Four pouch cells lie flat on one another in a drone's battery. This part goes between the second and third, at the warmest place in the stack.

- Each cell is 124 × 50 × 9.7 mm, with rounded long edges.
- A film temperature sensor lies on the cell below: 50 mm long, 3.6 mm wide and 0.5 mm thick. It starts at one end of the cell and runs lengthwise, 2 mm off the centre line. Its leads leave at that end.
- The cells swell with age and are pressed together by soft pads at the top and bottom of the stack, with up to 10 kPa. The sensor must not become a hard ridge between them.
- Both cells must be bonded to this part.
- 400 a year.

The sensor is 0.5 mm thick, and a hard strip that size between two swelling pouches would press a groove into both. I fill the rest of the joint to the same height with 0.5 mm double-sided acrylic foam tape, so the cells bear on nearly the whole face and are bonded by it.

The tape must be firm, since the sensor doesn't yield. With a lasting stiffness of 0.2 MPa, 10 kPa takes 5% off the tape, or 0.025 mm. Soft foam like that of the pads would sink to two fifths, 0.2 mm, and leave the sensor 0.3 mm proud.

The tape is 124 × 48 mm with 2 mm corners. It stops 1 mm short of each long edge, where the pouches round away and the tape would have nothing to hold.

A bay 4.6 mm wide runs in from one end and leaves 0.5 mm round the sensor, so it can be laid by hand without riding up on the tape. The bay is open at that end for the leads.

Laser cutting suits a thin outline like this and needs no die at 400 a year.

CAD program (build123d, mm):

```python
"""Middle pad. Foam tape between the middle cells, with a bay for the thermistor."""

from build123d import *

CELL = (124, 50, 9.7)
MIDDLE_PAD = 0.5
THERMISTOR = (50, 3.6)
THERMISTOR_Y = 2
CUT = Mode.SUBTRACT


def outline(*corners):
    """A closed outline through corners (u, v) or (u, v, radius)."""
    with BuildSketch() as sketch:
        Polygon(*[c[:2] for c in corners], align=None)
        for u, v, radius in (c for c in corners if len(c) > 2):
            fillet(sketch.vertices().sort_by_distance((u, v, 0))[0], radius)
    return sketch.sketch


def rectangle(u0, u1, v0, v1, radius=0):
    return outline(*[(u, v, radius) if radius else (u, v) for u, v in ((u0, v0), (u1, v0), (u1, v1), (u0, v1))])


def prism(shape, z0, z1, plane=Plane.XY, mode=Mode.ADD, taper=0):
    """Extrudes an outline from z0 to z1 along the normal of its plane."""
    extrude(plane.offset(z0) * shape, amount=abs(z1 - z0), dir=plane.z_dir * (1 if z1 > z0 else -1), taper=taper, mode=mode)


def cell_face():
    return rectangle(-CELL[0] / 2, CELL[0] / 2, 1 - CELL[1] / 2, CELL[1] / 2 - 1, 2)


def thermistor_outline(more=0):
    length, half = THERMISTOR[0] + more, THERMISTOR[1] / 2 + more
    return outline((-CELL[0] / 2 - more, -THERMISTOR_Y - half), (length - CELL[0] / 2, -THERMISTOR_Y - half, 1.5), (length - CELL[0] / 2, half - THERMISTOR_Y, 1.5),
                   (-CELL[0] / 2 - more, half - THERMISTOR_Y))


with BuildPart() as pad:
    prism(cell_face(), 0, MIDDLE_PAD)
    prism(thermistor_outline(0.5), 0, MIDDLE_PAD, mode=CUT)

result = pad.part
```
